On a caster's side brake, this fixed piece lies against the right fork leg's outer face, round a 6 mm axle, and pushes a rocking pedal outward. Angles are about the axle, from the pedal's level position, and positive with its back wing raised. The pedal has three noses 120 degrees apart, one straight down, 1.3 mm high, each 42 degrees wide, from 4 to 9.2 mm radius. It rocks from +30 (free) to −11 degrees (braked), must pass its highest lift at 0, and should keep about 0.85 mm of lift at rest. Its 9 mm wide lug, 10.4 to 12.4 mm below the axle when level, needs a stop at each end. The 1.5 mm leg has a slot 6.2 mm wide, from 9.4 to 12.5 mm radius, 15 degrees forward of straight up, to stop this piece turning. Noses press with about 500 N, and a foot with 100 N at 29.5 mm. It runs wet, greased once; 100,000 a year.

Sliding noses under 500 N call for a hard surface, and the piece must be thin to keep the axle short. I press it from 1.5 mm DC01 steel, case harden it and zinc plate it.

Three ramps match the noses in width and radius and stand 1 mm high. They widen outward, so nose and ramp meet along a line rather than at a point. With the crests at 0, the lift 11 degrees beyond them is 0.85 mm, and the pedal can't creep back by itself.

Two ears reach out to 13.5 mm and catch the lug edgewise, one at each end of the stroke, with 0.2 mm of play for the trimmed edges.

A 6 mm peg, folded in the same stroke as the ramps, goes into the leg's slot. A 100 N stamp puts 2.95 N·m on it, or about 260 N, and shears its 9 mm² at 29 MPa.

The model, in CadQuery:

```python
"""Cam plate. The ramps stand down from z = 0 toward the pedal, and the peg folds up into the leg."""

from math import radians, tan
import cadquery as cq

AXLE_HOLE = 6.2
BEND_R = 1
BRAKE_OFF, BRAKE_ON, OVER_CENTRE = 30, -11, 11  # degrees that the back wing is raised at each stop, and that it turns on past the crests
LOBES, LOBE_ANGLE, LOBE_HALF, LOBE_IN, LOBE_OUT = 3, 30, 21, 4, 9.2  # noses and ramps
CAM_T = 1.5
CAM_R = 9.5
CAM_LIFT = 1
LUG_W = 9
EAR_R = 13.5
EAR_W = 4.5
STOP_PLAY = 0.2  # the trimmed edges of lug and ear may each stand 0.1 proud
PEG_ANGLE = 105
PEG_X = 9.7
PEG_W = 6
PEG_L = 1.8


def lean(height, angle):
    return height * tan(radians(angle))


def lobes(height, angle, inset):
    """Humps round the axle that widen with the radius, so that nose and ramp meet along a line; with an inset, the pits behind them."""
    shrink = inset / 3
    arches = []
    for r in (LOBE_IN - 1, LOBE_OUT + 1):
        half = lean(r, LOBE_HALF) - shrink
        arch = (
            cq.Workplane("YZ", origin=(r, 0, 0))
            .bezier([(-half, 0), (0, -2 * height), (half, 0)])
            .close()
        )
        arches.append(arch.val())
    ring = (
        cq.Workplane("XZ")
        .polyline([
            (-LOBE_OUT + shrink, 0),
            (-LOBE_IN - shrink, 0),
            (-(LOBE_IN + LOBE_OUT) / 2, -(LOBE_OUT - LOBE_IN) / 2 + shrink),
        ])
        .close()
        .revolve(360, (0, 0, 0), (0, 1, 0))
    )
    lobe = cq.Workplane(obj=cq.Solid.makeLoft(arches)).intersect(ring).val()
    turns = [cq.Location((0, 0, 0), (0, 0, 1), angle + i * 360 / LOBES) for i in range(LOBES)]
    return cq.Workplane(obj=cq.Compound.makeCompound([lobe.moved(turn) for turn in turns]))


def cam_form(inset):
    """What lies behind the cam plate's ramps before it is trimmed; with an inset of one sheet, behind its back."""
    bend = BEND_R + CAM_T - inset
    humps = lobes(CAM_LIFT, LOBE_ANGLE + BRAKE_ON + OVER_CENTRE - PEG_ANGLE, inset)
    return (
        cq.Workplane(origin=(PEG_X - 3 * EAR_R, 0, inset))
        .box(3 * EAR_R + bend, 4 * EAR_R, EAR_R - inset, centered=(False, True, False))
        .edges(">X and <Z")
        .fillet(bend)
        .union(humps.translate((0, 0, inset)))
        .rotate((0, 0, 0), (0, 0, 1), PEG_ANGLE)
    )


def cam_outline():
    """A disc with an ear for each stop, and the peg."""
    reach = CAM_T + PEG_L
    base = cq.Workplane(origin=(0, 0, -reach))
    outline = base.circle(CAM_R).extrude(2 * reach)
    ear_disc = base.circle(EAR_R).extrude(2 * reach)
    for stop, side in ((BRAKE_OFF, 1), (BRAKE_ON, -1)):
        ear = (
            base.moveTo(side * ((LUG_W + EAR_W) / 2 + STOP_PLAY), -EAR_R / 2)
            .rect(EAR_W, EAR_R)
            .extrude(2 * reach)
            .intersect(ear_disc)
            .rotate((0, 0, 0), (0, 0, 1), stop)
        )
        outline = outline.union(ear)
    peg = (
        base.moveTo(PEG_X, 0)
        .rect(PEG_X, PEG_W)
        .extrude(2 * reach)
        .rotate((0, 0, 0), (0, 0, 1), PEG_ANGLE)
    )
    outline = outline.union(peg).edges("|Z").fillet(CAM_T / 3)
    return outline.cut(base.circle(AXLE_HOLE / 2).extrude(2 * reach))


result = cam_form(0).cut(cam_form(CAM_T)).intersect(cam_outline())
```
